The fixed foot of a welding robot carries the first axis; heights are from its mounting face and positions from that upright axis, x forward. Below are four M16 threads on a 270 mm square and 12 mm pins at (-100, 145) and (100, -145); at 92 mm height a reducer's 130 mm carrier sits down with six M14 threads at 46 mm radius (±55, ±90, ±125°), and at 168 mm a turning skirt runs overhead, with a face for a 306 mm lip seal and a 24 mm buffer hanging 12 mm down at 133 mm radius, to be stopped near ±170°. An 18 mm harness loops round the reducer from a 312 × 130 mm connector plate at x = -286, centred 76 mm up; emergency stops bring 2.6 kN m of tilting moment, the duty is IP54, and 1,500 are made a year.

The base must pass a tilting moment from a small carrier to a wide bolt square and still leave a ring of room for the cable. Grey iron, sand cast with cores, gives drum, rear box and central boss in one stiff piece.

The boss is hollow from below, so the M14 screws go up through 22 mm of iron. The worst screw sees about 27 kN, against some 90 kN of preload in grade 12.9. Between the boss and the drum's wall, up to 78 mm stays free for the harness.

The floor bends most. It is 20 mm thick and rises in a haunch to the boss. I estimate about 60 MPa there, still to be tested.

A 24 mm wide block cast inside the drum at the back meets the buffer from either side. Carrier seat, seal groove, underside and rear face are milled.

CAD program (FreeCAD, mm):

```python
"""Base."""

import math

import FreeCAD as App
import Part
from FreeCAD import Vector

STOCK = 3  # on the machined faces of castings
LEAD = 0.5  # lead-in of seats and spigots
TICK_W = 1.5  # of the milled marks that meet across axes 1, 4, 5 and 6 at zero
PITCH = {3: 0.5, 4: 0.7, 5: 0.8, 6: 1, 8: 1.25, 10: 1.5, 12: 1.75, 14: 2, 16: 2}
CLEAR = {3: 3.4, 4: 4.5, 5: 5.5, 6: 6.6, 8: 9, 10: 11, 12: 13.5, 14: 15.5, 16: 18}


def polar(r, angle):
    return r * math.cos(math.radians(angle)), r * math.sin(math.radians(angle))


def corners(w, h):
    return [(a * w / 2, b * h / 2) for a, b in ((1, 1), (-1, 1), (-1, -1), (1, -1))]


def oblong(u0, u1, v0, v1, r=0):
    return [(u, v, r) if r else (u, v) for u, v in ((u0, v0), (u1, v0), (u1, v1), (u0, v1))]


BOLT_GROUPS = (55, 90, 125, 235, 270, 305)
RV190_CARRIER = 130
RV190_BOLTS = [polar(46, a) for a in BOLT_GROUPS]
CARRIER_SEAT = 3
BASE_HALF, BASE_BACK, BASE_T, DRUM_R, DRUM_TOP, BOX_TOP, IRON_WALL = 162, -286, 22, 158, 165, 145, 9
BASE_BOLTS = corners(270, 270)
BASE_DOWELS = [(-100, 145), (100, -145)]
DOWEL_D = 12
BASE_EARTH = Vector(-168, 146, BASE_T + 2)  # for the cabinet's earth lead
BASE_FLOOR, HAUNCH_R, HAUNCH_Z, BOSS_D, CARRIER_Z, CARRIER_GRIP = 20, 104, 62, 142, 92, 22
DRUM_SEAL_D, DRUM_SEAL_W, DRUM_SEAL_SEAT = 306, 4, 4
BLOCK1_R = 129
BLOCK1_W = 24
BLOCK1_Z = 150
WINDOW_W, WINDOW_H, WINDOW_Z = 276, 96, 76
PANEL_SCREWS = corners(296, 114) + corners(100, 114)
BASE_CLIP = (115, 218)  # radius and angle of its screw
WAYS = {
    "-X": App.Rotation(Vector(0, 1, 0), -90),
    "+Z": App.Rotation(),
    "-Z": App.Rotation(Vector(1, 0, 0), 180),
}


def on(axis, level, points=((0, 0),), about=(0, 0)):
    """A pattern's points on a plane across an axis; the other two coordinates keep their order."""
    k = "XYZ".index(axis[-1])
    flat = [(u + about[0], v + about[1]) for u, v in points]
    return [Vector(*p[:k], level, *p[k:]) for p in flat]


def facing(way, points, shape):
    """Copies of a shape at the points, with its z along one of the ways."""
    return [shape.transformed(App.Placement(point, WAYS[way]).toMatrix()) for point in points]


def outline(axis, level, points, inset=0.0):
    """A wire across an axis through corners (x, y, radius), listed anticlockwise, and drawn in by inset."""
    spots, arcs = [Vector(p[0], p[1], 0) for p in points], []
    for k, spot in enumerate(spots):
        a = (spot - spots[k - 1]).normalize()
        b = (spots[(k + 1) % len(spots)] - spot).normalize()
        turn = math.atan2(a.cross(b).z, a.dot(b))
        inward = Vector(-a.y - b.y, a.x + b.x, 0).normalize()
        spot = spot + inward * (inset / math.cos(turn / 2))
        r = max(points[k][2] - math.copysign(1, turn) * inset, min(points[k][2], 1)) if points[k][2:] else 0
        run, rise = r * abs(math.tan(turn / 2)), math.copysign(r / math.cos(turn / 2) - r, turn)
        arc = (spot - a * run, spot + inward * rise, spot + b * run) if r else (spot,)
        arcs.append(on(axis, level, [(p.x, p.y) for p in arc]))
    edges = []
    for before, arc in zip(arcs[-1:] + arcs, arcs):
        edges.append(Part.LineSegment(before[-1], arc[0]).toShape())
        if len(arc) == 3:
            edges.append(Part.Arc(*arc).toShape())
    return Part.Wire(edges)


def prism(axis, a, b, points, inset=0.0, edge=0):
    """An outline extruded along an axis from a to b, with its two rims rounded by edge."""
    along = on(axis, b - a)[0]
    solid = Part.Face(outline(axis, a, points, inset)).extrude(along)
    if edge:
        ends = sorted(solid.Faces, key=lambda f: f.CenterOfMass.dot(along))
        solid = solid.makeFillet(edge, ends[0].Edges + ends[-1].Edges)
    return solid


def drafted(a, b, points, draft=1.5, edge=0):
    """An outline that narrows by its draft from a up to b, with the rim at b rounded by edge."""
    less = (b - a) * math.tan(math.radians(draft))
    solid = Part.makeLoft([outline("Z", a, points), outline("Z", b, points, less)], True, True)
    if edge:
        top = max(solid.Faces, key=lambda f: f.CenterOfMass.z)
        solid = solid.makeFillet(edge, top.Edges)
    return solid


def rod(a, b, d, at=(0, 0), end_d=None):
    """A cylinder or cone from a up to b."""
    foot = Vector(at[0], at[1], a)
    return Part.makeCone(d / 2, end_d / 2, b - a, foot) if end_d else Part.makeCylinder(d / 2, b - a, foot)


def spun(points):
    """A profile of (radius, z) or (radius, z, corner radius) revolved about z."""
    return Part.Face(outline("Y", 0, points)).revolve(Vector(0, 0, 0), Vector(0, 0, 1), 360)


def bored(up, points, d, depth, pilot_d, deep):
    """Holes with the diameter and full depth of the hole that is drilled first."""
    step = [(pilot_d / 2, -deep), (pilot_d / 2, -depth)] if deep > depth else []
    tip = -deep - pilot_d / 2 * math.tan(math.radians(20))
    return facing(up, points, spun([(0, tip), *step, (d / 2, -depth), (d / 2, 0), (0, 0)]))


def drilled(up, points, d, depth):
    return bored(up, points, d, depth, d, depth)


def sunk(up, points, d, depth):
    return facing(up, points, rod(-depth, 0, d))


def reamed(up, points, d, depth):
    return bored(up, points, d, depth, d - 0.2, depth + 1)


def tapped(up, points, thread, depth):
    return bored(up, points, thread, depth, round(thread - PITCH[thread] + 0.01, 1), depth + 2 * PITCH[thread])


def pocket(up, level, u0, u1, v0, v1, height=STOCK, r=11):
    w, h = u1 - u0, v1 - v0
    hollow = prism("Z", 0, height, oblong(-w / 2, w / 2, -h / 2, h / 2, r))
    return facing(up, on(up, level, [((u0 + u1) / 2, (v0 + v1) / 2)]), hollow)


def faced(up, level, u0, u1, v0, v1, height=STOCK):
    return pocket(up, level, u0, u1, v0, v1, height, 0)


def recess(up, points, d, height=STOCK):
    return facing(up, points, rod(0, height, d))


def seat(up, points, d, height):
    """An H7 bore with a lead-in."""
    r = d / 2
    return facing(up, points, spun([(0, 0), (r, 0), (r, height - LEAD), (r + LEAD, height), (0, height)]))


def grooved(up, points, d, width, height):
    """One round of an end mill."""
    return facing(up, points, spun(oblong((d - width) / 2, (d + width) / 2, 0, height)))


def ticked(up, level, a, b, height):
    """A zero mark: one stroke of a small end mill from a to b."""
    r = TICK_W / 2
    return pocket(up, level, a[0] - r, b[0] + r, a[1] - r, b[1] + r, height, r - 0.01)


BOX = [(BASE_BACK - 40, -160), (-222, -160, 12), (-180, -100, 18), (-90, -100), (-90, 100), (-180, 100, 18), (-222, 160, 12), (BASE_BACK - 40, 160)]


def base_outside():
    plate = drafted(-STOCK, BASE_T, oblong(BASE_BACK - 50, BASE_HALF, -BASE_HALF, BASE_HALF, 14), edge=4)
    return plate.fuse([
        rod(BASE_T - 10, DRUM_TOP + STOCK, 2 * DRUM_R + 5, end_d=2 * DRUM_R - 1),
        drafted(BASE_T - 10, BOX_TOP, BOX, draft=1.1, edge=5),
        drafted(BOX_TOP - 4, BOX_TOP + 14, [(-250, -21, 18), (-150, -13, 6), (-150, 13, 6), (-250, 21, 18)], draft=8, edge=3),
        *(rod(BASE_T - 10, BASE_T + STOCK + 1, 36, point, 34) for point in BASE_BOLTS),
        drafted(-6, 0, oblong(-11, 11, -11, 11, 3), draft=3).translated(BASE_EARTH),
    ]).removeSplitter()


def base_room():
    inside = DRUM_R - IRON_WALL
    drum = spun([(0, CARRIER_Z + 2 * STOCK), (BOSS_D / 2, CARRIER_Z + 2 * STOCK), (BOSS_D / 2 + 2, HAUNCH_Z + 22, 10), (BOSS_D / 2 + 9, HAUNCH_Z, 20), (HAUNCH_R, BASE_FLOOR, 6),
                 (inside, BASE_FLOOR, 6), (inside, DRUM_TOP + 20), (0, DRUM_TOP + 20)])
    room = drum.fuse([
        prism("Z", BASE_FLOOR, BOX_TOP - IRON_WALL, [(max(x, BASE_BACK + 3), *rest) for x, *rest in BOX], IRON_WALL + 2),
        prism("X", BASE_BACK - 20, BASE_BACK + 20, oblong(-WINDOW_W / 2, WINDOW_W / 2, WINDOW_Z - WINDOW_H / 2, WINDOW_Z + WINDOW_H / 2, 10)),
        prism("X", BASE_BACK - 60, BASE_BACK - STOCK, oblong(-170, 170, -10, DRUM_TOP)),
    ]).removeSplitter()
    block = prism("Z", BLOCK1_Z, DRUM_TOP + STOCK, oblong(-DRUM_R, -BLOCK1_R, -BLOCK1_W / 2, BLOCK1_W / 2, 3), edge=2)
    return room.cut(block).removeSplitter()


def base_hollow():
    """The boss is hollow from below, where the carrier's screws go in."""
    return rod(-STOCK, CARRIER_Z - CARRIER_GRIP - STOCK, 126, end_d=121)


def base_casting():
    return base_outside().cut([base_room(), base_hollow()]).removeSplitter()


BASE_FEATURES = [
    faced("-Z", 0, BASE_BACK - 5, BASE_HALF + 2, -BASE_HALF - 2, BASE_HALF + 2),
    recess("-Z", on("Z", CARRIER_Z - CARRIER_GRIP), 119),
    drilled("-Z", on("Z", 0, BASE_BOLTS), CLEAR[16], BASE_T + 5),
    reamed("-Z", on("Z", 0, BASE_DOWELS), DOWEL_D, BASE_T + 1),
    tapped("-Z", on("Z", 0, [polar(*BASE_CLIP)]), 6, BASE_FLOOR + 2),
    recess("+Z", on("Z", DRUM_TOP), 2 * DRUM_R + 6),
    grooved("+Z", on("Z", DRUM_TOP - DRUM_SEAL_SEAT), DRUM_SEAL_D, DRUM_SEAL_W, DRUM_SEAL_SEAT),
    ticked("+Z", DRUM_TOP - 3, (DRUM_R - 0.5, 0), (DRUM_R + 2, 0), 3),
    recess("+Z", on("Z", CARRIER_Z + CARRIER_SEAT), BOSS_D + 6),
    seat("+Z", on("Z", CARRIER_Z), RV190_CARRIER, CARRIER_SEAT),
    drilled("+Z", on("Z", CARRIER_Z, RV190_BOLTS), CLEAR[14], CARRIER_GRIP + 1),
    sunk("+Z", on("Z", BASE_T + STOCK + 1, BASE_BOLTS), 38, STOCK),
    *(pocket(up, WINDOW_Z, BASE_BACK - 22, BASE_BACK, -BASE_HALF - 12, BASE_HALF + 12, height, 10.5) for up, height in (("-Z", WINDOW_Z), ("+Z", BOX_TOP - WINDOW_Z))),
    tapped("-X", on("X", BASE_BACK, PANEL_SCREWS, (0, WINDOW_Z)), 5, 11),
]
EARTH_THREAD = tapped("+Z", [BASE_EARTH], 6, 11)

base = base_casting()
for hollows in [*BASE_FEATURES, EARTH_THREAD]:
    base = base.cut(hollows)

result = base
Part.show(result)
```
